- Closes the air cylinder of a robot tool changer, and is the seat of its spring and the stop of its piston.
- Datum: top face of the changer block, z up.
- Cylinder: Ø36, flaring from z = -4.7 to Ø41.4 at the top.
- Piston: its top is at z = -8 when locked. It must rise 6 mm to free the tool; 0.2 mm further, its seal groove reaches the flare.
- The spring is Ø12.4 and central. Spring and piston together push up with at most 403 N.
- Block: M3 threads on a Ø49 circle at 68° and 248°.
- A flat plate is clamped on top by four M5 screws at (±21, ±21). Two Ø4 pins at (26, -9) and (-26, 9) align plate and block directly.
- 400 a year; mist.

The piston's stroke decides the shape. It has to rise 6 mm from z = -8, so a round boss on the lid's underside reaches down to z = -2 and stops it there, just before its seal would enter the flare. The boss is Ø36 and hangs free in the flared mouth, so it needs no close fit. The spring seats on the same face.

The flange is Ø70 and 3.5 mm thick, wide enough to take in the M5 screws. In use the plate above backs it. On the bench two M3 screws hold it alone, with about 200 N each if air is let in. Their heads are countersunk, so the plate lies flat.

The pins pass through Ø4.5 holes, because they align the plate to the block and the lid must not interfere.

I turn it from aluminium 7075, then drill and anodise it.

CAD program (OpenSCAD, mm):

```openscad
/* Changer lid. Here z = 0 lies 28 mm below the top face of the changer block. */

$fn = 96;
eps = 0.01;

SEAM_SINK = 7;
LID_T = 3.5;
MASTER_H = 28;
CHANGER_SCREWS = 21;
PISTON_R = 18;
LID_R = 35;
LID_SPIGOT = 2;
SPIGOT_CHAMFER = 0.4;

// clearance hole diameters
M3_CLEAR = 3.4;
M4_CLEAR = 4.5;
M5_CLEAR = 5.5;

SEAM_SCREW_R = 24.5;
SEAM_SCREW_ANGLE = 68;

UPPER_DOWELS = [[26, -9], [-26, 9]];

module lid_body() {
    translate([0, 0, MASTER_H])
        rotate_extrude($fn = 192)
            polygon([
                [0, -LID_SPIGOT],
                [PISTON_R - SPIGOT_CHAMFER, -LID_SPIGOT],
                [PISTON_R, -LID_SPIGOT + SPIGOT_CHAMFER],
                [PISTON_R, 0],
                [LID_R, 0],
                [LID_R, LID_T],
                [0, LID_T]
            ]);
}

module hole(d) {
    translate([0, 0, MASTER_H - eps])
        cylinder(h = LID_T + 2 * eps, d = d);
}

// 90 degree countersink, flush with the top face
module csk_hole(d, csk_d) {
    hole(d);
    translate([0, 0, MASTER_H + LID_T - csk_d / 2])
        cylinder(h = csk_d / 2 + eps, r1 = 0, r2 = csk_d / 2 + eps);
}

module lid() {
    difference() {
        lid_body();

        for (x = [-1, 1], y = [-1, 1])
            translate([x * CHANGER_SCREWS, y * CHANGER_SCREWS, 0])
                hole(M5_CLEAR);

        for (p = UPPER_DOWELS)
            translate(p)
                hole(M4_CLEAR);

        for (a = [0, 180])
            rotate(SEAM_SCREW_ANGLE + a)
                translate([SEAM_SCREW_R, 0, 0])
                    csk_hole(M3_CLEAR, SEAM_SINK);
    }
}

lid();
```
